- Closes the front of a crawler's narrow centre frame and holds a removable guard plate.
- Heights are from the ground, widths from the middle plane.
- It stands between two side walls whose inner faces are 48 mm out on each side. Their edges run from 62 to 166 high.
- The frame's floor, 12 mm thick, butts against its back at 62 to 74.
- The guard is 5 mm thick and held by two M10 × 16 bolts, 36 out on each side and 88 high. It must come off from the front, with one spanner.
- Lumps of sludge knock on the guard.
- 20 a year.

As one spanner has to do, the bolts need threads in the wall itself, and that sets the thickness. A 16 mm bolt through the 5 mm guard reaches 11 mm deep. The wall is 15 mm thick, so the bolt's tip stays inside it and the thread has more than one diameter of grip.

The rest is a plain rectangle, 96 mm wide and 104 high, which fills the opening flush with the side walls' edges, top and bottom. It also keeps the two walls square while the frame is welded.

It is laser-cut from 304 plate like any flat blank, then the two holes are drilled and tapped. At 88 mm high their centres stand 14 above the floor's top face.

CAD program (CadQuery, mm):

```python
"""Frame front wall, drawn lying flat: x is the width from the middle plane, y the height from the ground, and z runs rearward from the guard's face."""

import cadquery as cq

BODY_S = 60
SIDE_T = 12
WALL_T = 15
INNER_S = BODY_S - SIDE_T
FRAME_LOW = 62
FRAME_NOSE_TOP = 166
FRONT_BOLTS = [(y, 88) for y in (-36, 36)]

top = FRAME_NOSE_TOP
bolts = FRONT_BOLTS
d = 10

wall = (
    cq.Workplane("XY")
    .polyline([(-INNER_S, FRAME_LOW), (INNER_S, FRAME_LOW), (INNER_S, top), (-INNER_S, top)])
    .close()
    .pushPoints(bolts)
    .circle(d / 2)
    .extrude(WALL_T)
)

result = wall
```
